This is the large gear of the middle stage in a small three-stage track drive, greased but not sealed.

- It is driven by a case-hardened pinion: 12 teeth, module 0.6, 20° pressure angle, profile shift +0.3, teeth 5.8 mm wide.
- Centre distance: 17.1 mm. Reduction: 3.75 to 1.
- It sits on a ground shaft seat of 5.03 mm diameter and 5.4 mm length, up against the end of that shaft's own pinion. It must turn with the shaft without a key.
- Another shaft, 7 mm in diameter, passes 18 mm from its axis.
- Torque on this shaft: 0.08 N m running, 0.24 N m at the motor's current limit. Speed: about 740 rpm.
- 400 a year.

The ratio asks for 12 x 3.75 = 45 teeth. With 12 and 45 teeth of module 0.6, the standard centre distance is 0.6 x 57 / 2 = 17.1 mm, exactly what is given. The pinion's shift of +0.3 must therefore be balanced by -0.3 here.

That makes the tip diameter 27.8 mm, which passes the neighbouring shaft with 0.6 mm to spare.

At the current limit the teeth carry 0.24 N m / 13.5 mm = 18 N. On a 4 mm face that is only about 20 MPa of bending, so wear against the hardened pinion decides the material. I take C45 steel, turned and hobbed, then blackened. The 4 mm width stays inside the pinion's 5.8 mm, so small errors along the shaft cost no contact.

A plain 5.00 mm bore gives a 0.03 mm press on the seat.

CAD program (build123d, mm):

```python
"""Second wheel."""

from math import acos, cos, degrees, radians, sin, tan
from build123d import *

STANDING = (Align.CENTER, Align.CENTER, Align.MIN)


def polar(centre, radius, angle):
    return centre[0] + radius * cos(radians(angle)), centre[1] + radius * sin(radians(angle))


STAGES = ((0.5, 13, 47), (0.6, 12, 45), (0.6, 12, 48))  # module, pinion, wheel, from the motor on
SHIFT = 0.3
BACKLASH = 0.05
GEAR_W = 4
WHEEL_BORE = 5


def wall(plane, face, thickness, mode=Mode.ADD):
    extrude(plane * face, amount=thickness, dir=plane.z_dir, mode=mode)


def holes(plane, points, d, depth):
    with Locations(plane), Locations(*points):
        Cylinder(d / 2, depth, align=STANDING, mode=Mode.SUBTRACT)


def tip_radius(module, teeth, shift):
    return module * (teeth / 2 + 1 + shift)


def gear_outline(module, teeth, shift):
    """Involute teeth of 20 degrees; one stands on +x."""
    involute = lambda angle: tan(angle) - angle
    pressure, pitch, tip = radians(20), module * teeth / 2, tip_radius(module, teeth, shift)
    base, root = pitch * cos(pressure), tip - 2.25 * module
    thick = module * (radians(90) + 2 * shift * tan(pressure)) - BACKLASH
    half = lambda r: degrees(thick / 2 / pitch + involute(pressure) - involute(acos(min(base / r, 1))))
    low = max(base, root)
    point = lambda r, s, k=0: polar((0, 0), r, 360 * k / teeth + s * half(r))
    with BuildLine() as tooth:
        for s in (-1, 1):
            ThreePointArc(point(low, s), point((low + tip) / 2, s), point(tip, s))
            if low > root:
                Line(point(root, s), point(low, s))
        RadiusArc(point(tip, -1), point(tip, 1), -tip)
        RadiusArc(point(root, 1), point(root, -1, 1), -root)
    return Face(Wire([edge.rotate(Axis.Z, 360 * k / teeth) for k in range(teeth) for edge in tooth.edges()]))


module = STAGES[1][0]
teeth = STAGES[1][2]
shift = -SHIFT
bore = WHEEL_BORE
width = GEAR_W

with BuildPart() as piece:
    wall(Plane.XY, gear_outline(module, teeth, shift), width)
    holes(Plane.XY, [(0, 0)], bore, width)

result = piece.part
```
